- Two of these hang a grain hopper under the drive box of a robot's tool. 100 a year.
- Datum: midway between two legs, at their lower ends; x along the pair, y outward.
- The legs are 25 mm square, at x ±102, y 0. An M8 screw comes down through each and stands out 11 mm below it.
- The hopper's lid is flat, 4 mm thick, with threaded M8 bosses beneath it at x −110, 0 and 110, y 40. The threads are 17 deep.
- The box's side wall stands above, at y 16.5. The hopper must come off with a driver from above, while the legs stay on the box.
- Load: up to 3 kN pulling the hopper off the legs, as the wrist tips and swings it.
- Hot steam and daily washing.

The hopper's screws have to lie outside the box wall, and the legs stand inside it. So the foot is a flat plate that steps 40 mm sideways from one row to the other.

The legs' screws need a thread, and nothing may stick out against the lid. A 12 mm plate gives their 11 mm full engagement and stays flush. It also bends little. The legs hold it over only 25 mm each, less the 8 mm threads: 3,000 N × 40 mm on those 34 mm is 147 MPa, and 304 yields at about 210.

The outline wraps the four outer holes with a radius of 13, which makes it 246 × 66. Three plain 9 mm holes at y 40 take the hopper's screws. Their heads stand clear of the wall by 17 mm, enough for a driver.

Steam and a stainless lid underneath call for 304. A flat plate at 100 a year is laser-cut, then drilled and tapped in a jig, tumbled to take off the edges, and passivated.

The model, in FreeCAD:

```python
"""Hopper foot. x and y run from the tool's axis, and z = 0 is the face on the lid: the brief's datum lies at (-70, 108, 12)."""

import FreeCAD as App
import Part
from FreeCAD import Vector

CLEAR = {3: 3.4, 4: 4.5, 5: 5.5, 6: 6.6, 8: 9, 10: 11, 12: 13.5, 16: 17.5, 20: 22, 24: 26}


def square(x, y, about):
    """Four points at +-x, +-y."""
    return [(about[0] + i * x, about[1] + j * y) for i, j in ((1, 1), (-1, 1), (-1, -1), (1, -1))]


def drill(at, d):
    return [Part.makeCylinder(d / 2, TOOL_PLATE + 2, Vector(x, y, -1)) for x, y in at]


TOOL_BOX = (-213, 73, -123, 123)
TOOL_PLATE = 12
POST = 30
BOX_MIDDLE = ((TOOL_BOX[0] + TOOL_BOX[1]) / 2, 0)
POSTS = square((TOOL_BOX[1] - TOOL_BOX[0] - POST) / 2, TOOL_BOX[3] - POST / 2, BOX_MIDDLE)
LEGS = square(102, POSTS[0][1], BOX_MIDDLE)
FOOT_SCREWS = [(BOX_MIDDLE[0] + x, 148) for x in (-110, 0, 110)]  # beside the box, where a driver reaches them from above


def hopper_foot_blank():
    corners = [Vector(*p, 0) for p in (LEGS[1], LEGS[0], FOOT_SCREWS[2], FOOT_SCREWS[0])]
    outline = Part.Face(Part.makePolygon(corners + corners[:1])).makeOffset2D(13)
    return outline.extrude(Vector(0, 0, TOOL_PLATE))


def make_hopper_foot():
    hopper_screws = drill(FOOT_SCREWS, CLEAR[8])
    leg_screws = drill(LEGS[:2], 8)
    return hopper_foot_blank().cut(hopper_screws + leg_screws)


result = make_hopper_foot()
Part.show(result)
```
